- Purpose: lets a moulded nylon wheel, made with a hexagon hole for driving, run free on a ball bearing instead.
- Datum: the wheel hub's face.
- Wheel: hexagon hole 27.0 to 27.3 mm across flats because of draft, corners rounded to 2 mm. The shortest hub is 13 mm deep.
- Bearing: 15 x 24 x 7 mm, its outer face level with the hub's face. It must not be able to move further into the wheel.
- Radial load: about 1000 N when the robot lands on one edge of a wheel.
- Wet and muddy; nylon swells.
- Quantity: 1200 a year.

A round 24 mm bearing cannot sit in a 27 mm hexagon by itself, so an insert fills the gap. A metal one keeps the seat's size while the nylon swells. 7075-T6 is stiff enough with the thin wall that the hexagon leaves: (26.9 - 23.98) / 2 = 1.46 mm at the flats.

The insert is turned, with a stub to hold it by while the hexagon is milled. The hexagon is 26.9 mm across flats, which leaves a film for adhesive in the drafted hole. Its corners are cut off at 30 mm diameter to clear the hole's rounded ones.

A flange 35 mm across and 1 mm thick stops it at the hub's face. The body goes 12 mm in, inside the shortest hub. The bearing seat is bored last, at 23.98 mm for a light press. It ends 7 mm below the hub's face on a shoulder of 21 mm bore, which keeps the bearing from moving inward.

The model, in FreeCAD:

```python
"""Hub insert."""

import math
import FreeCAD as App
import Part
from FreeCAD import Vector

HEX_AF = 27
AXLE_D = 30
WHEEL_BEARING = (15, 24, 7)  # 3802
LEAD_IN = 0.4
SEAT_GRIP = 0.02  # N7, for a bearing's outer ring that has a shoulder on one side only


def polar(r, angle, z=0):
    return Vector(r * math.cos(math.radians(angle)), r * math.sin(math.radians(angle)), z)


def section(*corners):
    """Half the section of a round piece, through (diameter, z); a third number chamfers that corner."""
    points, spots = [], [Vector(0, c[0] / 2, c[1]) for c in corners]
    for k, corner in enumerate(corners):
        if len(corner) > 2:
            for j in (k - 1, k + 1):
                way = (spots[j % len(spots)] - spots[k]).normalize()
                points.append(spots[k] + way * corner[2])
        else:
            points.append(spots[k])
    return Part.Face(Part.makePolygon(points + points[:1]))


def turn(*corners):
    return section(*corners).revolve(Vector(0, 0, 0), Vector(0, 0, 1), 360)


def hexagon(across_flats, z=0):
    r = across_flats / 2 / math.cos(math.pi / 6)
    points = [polar(r, 60 * k, z) for k in range(6)]
    return Part.Face(Part.makePolygon(points + points[:1]))


def make_hub_insert():
    """Carries a ball bearing in the hexagon of a wheel that idles."""
    bore, width = WHEEL_BEARING[1] - SEAT_GRIP, WHEEL_BEARING[2]
    hub = turn((bore - 3, -12), (AXLE_D, -12, LEAD_IN), (AXLE_D, 0), (35, 0), (35, 1, 0.3), (bore, 1, LEAD_IN), (bore, -width), (bore - 3, -width))
    around = Part.makeCylinder(20, 12, Vector(0, 0, -12))
    around = around.cut(hexagon(HEX_AF - 0.1, -12).extrude(Vector(0, 0, 12)))
    return hub.cut(around).removeSplitter()


result = make_hub_insert()
Part.show(result)
```
